A rubber track runs over a small end sprocket and must not slide off its inboard end when the robot turns. The outboard end already has a flange; your part guards the open one.

From the sprocket's axis: the rim is 93 mm in radius outside and 80 inside. Ten grooves of 9 mm radius, centred on the 93 mm radius, run out through the end face, and the track's lugs lie in them, down to a radius of 85 mm. In five of the teeth between the grooves there are M4 threads, on a 173 mm circle. The track's back is at a radius of 101 mm, and nothing may stand above it. A fixed plate lies 8 mm inboard of the end face.

Skidding round on the spot can push the track sideways with about 235 N. Expect grit and water. We use 240 a year.

A flat ring does this, screwed on after the grooves have been milled through the open end. It is 4 mm thick, half of the 8 mm gap to the fixed plate.

The outside radius is 96 mm. That stands 3 mm above the rim to catch the belt's edge and 5 mm below its back, so it stays off the ground. Below the rim the ring closes the grooves' mouths, so the ends of the lugs bear on it too.

The track pushes the ring away from the rim, so only the screws hold it, 2 × 86.5 × sin 36° = 102 mm apart. Take all 235 N at its edge midway between two screws, 26 mm outside the line through them, and count on no stiffness from the rest of the ring. The bending moment is then 235 × 102 / 4 + 235 × 26 / 2 × tan 36° = 8210 N mm, and the 24 mm wide section sees 8210 / (24 × 4² / 6) = 128 MPa. 6061-T6 aluminium yields at about 240 MPa, so the ring holds. It levers on the rim's inner edge, 6.5 mm inside the screws, and pulls each of the two with 235 / 2 + 235 × 26 / (2 × cos 36° × 6.5) = 700 N, which an M4 screw carries.

Five M4 screws are countersunk, so their heads clear the fixed plate. The bore is 144 mm. Laser cutting makes the ring from sheet; it is then drilled and painted.

CAD program (OpenSCAD, mm):

```openscad
// Tip guide ring.

$fn = 360;

TIP_TEETH = 10;
TIP_DISC_R = 96;
TIP_GUIDE_INNER_R = 72;
GUIDE_T = 4;
SCREW_M = 4;
CLEARANCE = 4.5;   // ISO 273 medium
SUNK_HEAD = 2.24;  // ISO 10642 head, in screw diameters
BOLT_CIRCLE_D = 173;
BOLTS = 5;
eps = 0.01;

module bolt_circle(d, count, start = 0) {
    for (k = [0 : count - 1])
        rotate([0, 0, start + 360 * k / count])
            translate([d / 2, 0, 0])
                children();
}

// Through hole going up from z = 0, with a 90 degree countersink at its mouth.
module sunk(m, depth) {
    r = CLEARANCE / 2;
    sink_r = SUNK_HEAD * m / 2;
    rotate_extrude()
        polygon([
            [0, -eps],
            [sink_r + eps, -eps],
            [r, sink_r - r],
            [r, depth + eps],
            [0, depth + eps]
        ]);
}

module ring(outer, inner, height) {
    linear_extrude(height)
        difference() {
            circle(outer);
            circle(inner);
        }
}

difference() {
    ring(TIP_DISC_R, TIP_GUIDE_INNER_R, GUIDE_T);
    bolt_circle(BOLT_CIRCLE_D, BOLTS, 180 / TIP_TEETH)
        sunk(SCREW_M, GUIDE_T);
}
```
